A soft finger finishes in this part, which presses on fruit with about 0.36 N some 8.5 mm ahead of its one air chamber. With x from that chamber's centre and z from the core's underside, it joins the last cell at x −2.75 on a section 13 mm wide from z −2.2 to 10.6, solid only below z 3.6, where a 1.3 mm air feed arrives at y 1.2, z 1.4, at up to 200 kPa. Pad traces arrive at y ±3.4 and ±5.1, z −1.1, and back traces at y ±1.75, z 11.4, in a 5.5 mm wide strip that joins at x 0; each pair must close into a loop here, the outer pad pair sensing touch at the tip, and 30 are needed a year.

The tip should be gentle on fruit and feel where it touches. It is cast in one mould with the rest of the finger, from three silicones poured wet on wet: a firm core, a soft pad and a softer back strip.

The body runs 14.5 mm ahead of the chamber and ends in a half circle of 6.5 mm radius, with rounded edges, so no corner digs in. Ahead of the chamber it is solid, which backs the pad where it presses.

- The inner pad pair closes at once, at x −1.2, and leaves the tip to the other.
- The outer pair makes eleven crossings on each side, 1.05 mm apart, from x 0.4 to 10.9, and closes on the centre line. It keeps 1.1 mm of rubber to the round end.
- The back pair closes at x 3, just past the chamber, so it covers the last bending gap. Its strip stops 1 mm short of the tip.

The air feed ends under the chamber.

The part in CadQuery (millimetres):

```python
"""Finger end. The last chamber and the solid tip, over the long contact sensor's meander."""

import cadquery as cq

FREE_L, WIDTH = 75, 13
PAD_T, CORE_T, SKIN_T, SKIN_W = 2.2, 10.6, 1.6, 5.5
CORE_EDGE, SKIN_EDGE, PAD_EDGE = 0.8, 0.5, 0.6
PITCH, BASE_CELLS, TIP_CELLS = 5.5, 6, 4  # slots; with the root's chamber: seven base and four tip chambers
CHAMBER_T, CHAMBER_W, CHAMBER_Z0, CHAMBER_Z1, CHAMBER_R = 1.5, 10.5, 3.4, 9.3, 0.8
SLOT_W, SLOT_Z = 1, 3.6
FEED_D, FEED_Y, FEED_Z = 1.3, 1.2, 1.4  # base feed at -y, tip feed at +y
CELLS = BASE_CELLS + TIP_CELLS
REAR = -PITCH / 2
END_L = FREE_L - (CELLS + 1) * PITCH
SKIN_SET = 1
TRACE = 0.5  # side of a gel trace
CURVE_Y = {"short": 0.6, "long": 1.75}
TOUCH_Y = {"short": 3.4, "long": 5.1}
MEANDER_Y, FINE_Y, FINE_STEP, FINE_X0, FINE_WAVES = 0.8, 4.1, 1.05, 0.4, 5
CURVE_TURN_X, TOUCH_TURN_X = {"short": 1.5, "long": 3}, -1.2
SKIN_Z, PAD_Z = CORE_T + SKIN_T / 2, -PAD_T / 2
STANDING = (True, True, False)


def chamber():
    """A chamber with the throat that opens it to the tip feed."""
    throat = cq.Workplane(origin=(0, FEED_Y, FEED_Z)).box(CHAMBER_T, FEED_D, CHAMBER_Z0, centered=STANDING)
    return (
        cq.Workplane(origin=(0, 0, (CHAMBER_Z0 + CHAMBER_Z1) / 2))
        .box(CHAMBER_T, CHAMBER_W, CHAMBER_Z1 - CHAMBER_Z0)
        .edges("|X")
        .fillet(CHAMBER_R)
        .union(throat)
    )


def slot():
    """The slot between two chambers, up to the skin."""
    bottom = (REAR, 0, SLOT_Z + SLOT_W / 2)
    walls = cq.Workplane(origin=bottom).box(SLOT_W, 2 * WIDTH, CORE_T - SLOT_Z - SLOT_W / 2, centered=STANDING)
    return cq.Workplane("XZ", origin=bottom).circle(SLOT_W / 2).extrude(WIDTH, both=True).union(walls)


def tongue(origin, length, width):
    """A strip from the origin along x that ends in a half circle."""
    straight = length - width / 2
    return (
        cq.Workplane("XY", origin=origin)
        .moveTo(0, -width / 2)
        .lineTo(straight, -width / 2)
        .threePointArc((length, 0), (straight, width / 2))
        .lineTo(0, width / 2)
        .close()
    )


def square_wave(x0, step, levels):
    """Crossings one step apart, from each level to the next."""
    return [(x0 + k * step, y) for k, pair in enumerate(zip(levels, levels[1:])) for y in pair]


FINE_MEANDER = square_wave(FINE_X0, FINE_STEP, [TOUCH_Y["long"], *[MEANDER_Y, FINE_Y] * FINE_WAVES, 0])
TRACES = {
    ("curvature", "long"): [
        (0, CURVE_Y["long"], SKIN_Z),
        (CURVE_TURN_X["long"], CURVE_Y["long"], SKIN_Z),
        (CURVE_TURN_X["long"], 0, SKIN_Z),
    ],
    ("contact", "long"): [(x, y, PAD_Z) for x, y in [(REAR, TOUCH_Y["long"]), *FINE_MEANDER]],
    ("contact", "short"): [
        (REAR, TOUCH_Y["short"], PAD_Z),
        (TOUCH_TURN_X, TOUCH_Y["short"], PAD_Z),
        (TOUCH_TURN_X, 0, PAD_Z),
    ],
}


def ducts(paths, width):
    """Square ducts along paths, and their mirror images."""
    p = cq.Workplane()
    for path in paths:
        for a, b in zip(path, path[1:]):
            middle = tuple((u + v) / 2 for u, v in zip(a, b))
            p = p.union(cq.Workplane(origin=middle).box(*(abs(v - u) + width for u, v in zip(a, b))))
    return p.union(p.mirror("XZ"))


hollow = True

core = (
    tongue((REAR, 0, -PAD_T), END_L - REAR, WIDTH)
    .extrude(PAD_T + CORE_T)
    .faces(">Z")
    .edges("not <X")
    .fillet(CORE_EDGE)
    .faces("<Z")
    .edges("not <X")
    .fillet(PAD_EDGE)
)
skin = (
    tongue((0, 0, CORE_T), END_L - SKIN_SET, SKIN_W)
    .extrude(SKIN_T)
    .faces(">Z")
    .edges("not <X")
    .fillet(SKIN_EDGE)
)
result = core.union(skin)

if hollow:
    feed = cq.Workplane("YZ", origin=(REAR, FEED_Y, FEED_Z)).circle(FEED_D / 2).extrude(-REAR)
    result = result.cut(chamber().union(feed)).cut(slot()).cut(ducts(TRACES.values(), TRACE))
```
